At each end of a servo motor's stator, this part keeps the coils off the steel and holds them on their teeth while a needle winds them; 24,000 are needed a year, and one shape must serve both ends. From the stack's face and axis, it covers twelve teeth 2.8 mm wide (the first at 0°), with shoes 4.8 mm wide that end 13.2 mm out, between a 25 mm bore and a slot floor 18.1 mm out, takes paper liners 0.18 mm thick that stand 0.8 mm out of the slots, and guides 24 turns of 0.45 mm wire a tooth between radius 13.85 and 17.5. It locates in 1.6 mm holes at radius 19.5 (60 and 240°, with mirrored holes for the other end), holds 1 mm terminal pins at radius 19 (60, 120, 240 and 300°), and lies in a pocket 5.2 mm deep and 19.6 mm in radius, with 2 mm lobes round the pins.

Wire pull and a hot winding call for a stiff insulating plastic, so the part is injection-moulded in PA6-GF30. It parts at the face that lies on the stack.

The plate is 1.5 mm thick. Its first millimetre follows the slot, to take the liner's 0.8 mm end. Above that each bridge widens from 2.8 to 3.4 mm and covers the paper's edge, which leaves no bare steel beside the wire.

Two edges are eased. The pegs have 0.1 mm of play each way in their holes, so a pocket's square mouth could stand that far in the paper's path and catch it: a 0.2 mm chamfer all round leads the paper in. The wire is pulled over the bridges' upper edges, which would cut its enamel if they were sharp: they have a radius of 0.4 mm along the whole coil. That leaves 0.1 mm of the 0.5 mm lip upright at its edge, and the lip still covers the paper.

Cheeks keep each coil in place: the inner ones reach 3.3 mm over the stack and the outer ones 4, inside the 5.2 mm pocket. Four posts have blind holes of 1.05 mm, in which the pins are bonded.

Two 1.4 mm pegs set the part on the stack. The posts lie symmetrically, so the same moulding, turned over, fits the front. A flat on the rim keeps the gate's stub inside the outline.

The model, in build123d:

```python
"""Slot insulator."""

from math import cos, radians, sin
from build123d import *

DRAFT = 1
BORE_D, TEETH = 25, 12
TOOTH_W, SHOE_W, SHOE_AT, SLOT_FLOOR = 2.8, 4.8, 13.2, 18.1
SLOT_FLOOR_R = 10
INSULATOR_R, INSULATOR_T, LINER_POCKET, GATE_FLAT = 19.25, 1.5, 1, 18.7
LINER_LEAD_IN, BRIDGE_R = 0.2, 0.4  # the pegs' play is 0.1 each way; the wire is pulled over the bridges
CHEEKS_H, PIN_POST_H = (3.3, 4), 3.4
PEG_D = 1.4
PEG_L = 1.5
PEG_R = 19.5
PEG_ANGLES = (60, 240)
COIL_IN = 13.85
COIL_OUT = 17.5
COIL_CORE = 3.4
PIN_R = 19
PIN_FOOT = 0.5
PIN_HOLE_D = 1.05  # the pins are bonded in with epoxy, while a jig holds their tips
PHASE_ANGLES, STAR_ANGLE = (60, 300, 240), 120  # phases U, V, W


def polar(r, angle):
    return r * cos(radians(angle)), r * sin(radians(angle))


def turned(x, y, angle):
    return tuple(Vector(x, y).rotate(Axis.Z, angle))[:2]


PHASE_PINS = [polar(PIN_R, a) for a in PHASE_ANGLES]
STAR_PIN = polar(PIN_R, STAR_ANGLE)
PIN_SOCKETS = PHASE_PINS + [STAR_PIN]


def rounded(corners):
    """A face through corners (x, y, radius)."""
    with BuildSketch() as face:
        Polygon([c[:2] for c in corners], align=None)
        for x, y, radius in corners:
            if radius:
                fillet(face.vertices().sort_by_distance((x, y, 0))[0], radius)
    return face.sketch


def slab(x0, x1, y0, y1, r):
    return rounded([(x0, y0, r), (x1, y0, r), (x1, y1, r), (x0, y1, r)])


def drafted(sketch, z0, z1, angle):
    """The sketch at z0, drawn to z1 and narrowing by the angle."""
    way = (0, 0, 1 if z1 > z0 else -1)
    with BuildPart() as prism:
        extrude(sketch.moved(Location((0, 0, z0))), amount=abs(z1 - z0), dir=way)
        draft(prism.faces().sort_by(Axis.Z)[1:-1], Plane((0, 0, z0), z_dir=way), angle)
    return prism.part


UP = (Align.CENTER, Align.CENTER, Align.MIN)
DOWN = (Align.CENTER, Align.CENTER, Align.MAX)


def slot_side(inset):
    """Shoe, flank and floor of a slot beside the tooth on the x axis."""
    return [(SHOE_AT + inset, SHOE_W / 2), (SHOE_AT + inset, TOOTH_W / 2 + inset), (SLOT_FLOOR - inset, TOOTH_W / 2 + inset)]


def both_sides(side, inset):
    """A slot's corners, from one tooth over the middle of its floor to the next tooth."""
    pitch = 360 / TEETH
    middle = polar((SLOT_FLOOR - inset) / cos(radians(pitch / 2)), pitch / 2)
    return side + [middle] + [turned(x, -y, pitch) for x, y in reversed(side)]


def slot_corners(shoes=True):
    mouth = BORE_D / 2 - 1.2
    corners = both_sides([(mouth, SHOE_W / 2), *slot_side(0)] if shoes else [(mouth, TOOTH_W / 2), slot_side(0)[-1]], 0)
    return [(x, y, SLOT_FLOOR_R if k == len(corners) // 2 else 0.25) for k, (x, y) in enumerate(corners)]


def liner_pockets():
    """The slots go on into the insulator, whose rim then covers each liner's end."""
    with BuildPart() as pockets:
        with BuildSketch(), PolarLocations(0, TEETH):
            add(rounded(slot_corners(shoes=False)))
        extrude(amount=LINER_POCKET)
    return pockets.part


def slot_room():
    """An insulator's opening for the wire, open toward the bore."""
    near, far, floor_inset = COIL_IN - 0.05, COIL_OUT + 0.05, SLOT_FLOOR - COIL_OUT - 0.05
    side = [(BORE_D / 2 - 0.5, SHOE_W / 2), (near, SHOE_W / 2), (near, COIL_CORE / 2), (far, COIL_CORE / 2)]
    return rounded([(x, y, 0.2) for x, y in both_sides(side, floor_inset)])


def liner_lead_in():
    """The chamfer round a pocket's mouth, which gathers the paper."""
    c = LINER_LEAD_IN
    corners = both_sides([(BORE_D / 2 - 1.2, TOOTH_W / 2 - c), slot_side(-c)[-1]], -c)
    radii = [0, 0.25 + c, SLOT_FLOOR_R + c, 0.25 + c, 0]
    return drafted(rounded([(x, y, r) for (x, y), r in zip(corners, radii)]), 0, c + 0.1, 45)


def bridge_rounding():
    """What is cut off along the coil to round a bridge's two upper edges."""
    half, low, high = COIL_CORE / 2, LINER_POCKET - 0.3, INSULATOR_T + 0.3
    out = half + 0.3
    around = [(out, low, 0), (out, high, 0), (-out, high, 0), (-out, low, 0)]
    bridge = [(-half, low, 0), (-half, INSULATOR_T, BRIDGE_R), (half, INSULATOR_T, BRIDGE_R), (half, low, 0)]
    with BuildPart() as cut:
        with BuildSketch(Plane.YZ.offset(COIL_IN)):
            add(rounded(around + bridge))
        extrude(amount=COIL_OUT - COIL_IN)
    return cut.part


with BuildPart() as insulator:
    with BuildSketch():
        Circle(INSULATOR_R)
        Circle(BORE_D / 2 + 0.25, mode=Mode.SUBTRACT)
        with Locations((GATE_FLAT, 0)):
            Rectangle(1, 10, align=(Align.MIN, Align.CENTER), mode=Mode.SUBTRACT)
        with PolarLocations(0, TEETH):
            add(slot_room(), mode=Mode.SUBTRACT)
    extrude(amount=INSULATOR_T)
    add(liner_pockets(), mode=Mode.SUBTRACT)
    with PolarLocations(0, TEETH):
        add(liner_lead_in(), mode=Mode.SUBTRACT)
        add(bridge_rounding(), mode=Mode.SUBTRACT)
    # The cheeks that keep each coil on its tooth
    with PolarLocations(0, TEETH):
        add(drafted(slab(COIL_IN - 1, COIL_IN - 0.1, -2.3, 2.3, 0.3), INSULATOR_T, CHEEKS_H[0], DRAFT))
        add(drafted(slab(COIL_OUT + 0.1, COIL_OUT + 1.05, -3.6, 3.6, 0.3), INSULATOR_T, CHEEKS_H[1], DRAFT))
    with Locations(*PIN_SOCKETS):
        Cone(1.4, 1.3, PIN_POST_H, align=UP)
        with Locations((0, 0, PIN_FOOT)):
            Cylinder(PIN_HOLE_D / 2, CHEEKS_H[1], align=UP, mode=Mode.SUBTRACT)
    with Locations(*[polar(PEG_R, a) for a in PEG_ANGLES]):
        Cone(PEG_D / 2 - 0.1, PEG_D / 2, PEG_L, align=DOWN)

result = insulator.part
```
